- Job: closes the right side and right front leg of a floor-standing machine cabinet. A seated operator's knees are beside the leg.
- Datum: x from the machine's centre plane, y back from its front, z from the floor.
- Deck above: underside at z = 823.8, edge at x = 525, front corner rounded to R45.
- Floor sheet: underside at z = 90, inside the skin.
- Knee recess: its side is at x = 337. Its rear wall has its front face at y = 270.
- Front apron over the recess: ends at x = 385, foot at z = 734. Behind it, up to y = 270, the space from x = 337 to 385 above that height is taken: the soffit that carries the drawer's slide lies over the knee side, with its underside at z = 734, and frame tubes cross above it.
- Rear wall: front face at y = 1,408.8, joined along its full height.
- A separate frame carries the machine; expect knocks from knees and shoes.
- Indoors. 150 a year.

Side, leg front and knee side can be one sheet, which leaves no seam where knees rub. I laser-cut it from 1.21 mm DC01, about 1,850 mm long when flat, then roll the two front corners to R45, the deck's own radius, and fold the rear.

The sheet is 733.8 mm high and fills the space from z = 90 to the deck. At the back a 26 mm return gives the rear wall a flat face to be welded to. Above z = 734 the knee side and the first 48 mm of the front are cut away, for soffit, frame tubes and apron.

All other edges end in a seam or against a neighbour, but the foot stays open to hands and shoes. Its outer edge is broken by 0.3 mm. The piece is coated once it is welded in.

The part in CadQuery (millimetres):

```python
"""Right skin. Side and leg in one sheet. Here z = 0 is its foot, 90 above the floor. Its foot is the one cut edge that no other sheet covers, and is dressed on the outside."""

import cadquery as cq

SHEET = 1.21
BEND = 1.5  # inside radius in 18 gauge
EDGE_BREAK = 0.3  # on the open cut edges of sheets that are too large to tumble
HALF = 525
DEPTH = 1410
SKIRT, DECK = 90, 825
CORNER = 45
KNEE_X, KNEE_Y, APRON_Z, APRON_X = 337, 270, 734, 385
BACK = DEPTH - SHEET
RETURN = 26  # flange that the rear wall is welded to
FRAME_Z = (SKIRT + SHEET, DECK - SHEET)

skin = (
    cq.Workplane("XY")
    # outside of the sheet, from the knee to the return
    .moveTo(KNEE_X, KNEE_Y)
    .lineTo(KNEE_X, CORNER)
    .tangentArcPoint((KNEE_X + CORNER, 0), relative=False)
    .lineTo(HALF - CORNER, 0)
    .tangentArcPoint((HALF, CORNER), relative=False)
    .lineTo(HALF, BACK - SHEET - BEND)
    .tangentArcPoint((HALF - SHEET - BEND, BACK), relative=False)
    .lineTo(HALF - RETURN, BACK)
    # and back along the inside
    .lineTo(HALF - RETURN, BACK - SHEET)
    .lineTo(HALF - SHEET - BEND, BACK - SHEET)
    .tangentArcPoint((HALF - SHEET, BACK - SHEET - BEND), relative=False)
    .lineTo(HALF - SHEET, CORNER)
    .tangentArcPoint((HALF - CORNER, SHEET), relative=False)
    .lineTo(KNEE_X + CORNER, SHEET)
    .tangentArcPoint((KNEE_X + SHEET, CORNER), relative=False)
    .lineTo(KNEE_X + SHEET, KNEE_Y)
    .close()
    .extrude(FRAME_Z[1] - SKIRT)
)

apron = (
    cq.Workplane("XY", origin=(KNEE_X, 0, APRON_Z - SKIRT))
    .box(APRON_X - KNEE_X, KNEE_Y, DECK - (APRON_Z - SKIRT), centered=False)
)
skin = skin.cut(apron)

skin = skin.faces("<Z").edges("%LINE").edges(">X").chamfer(EDGE_BREAK)  # runs on round the corners

result = skin
```
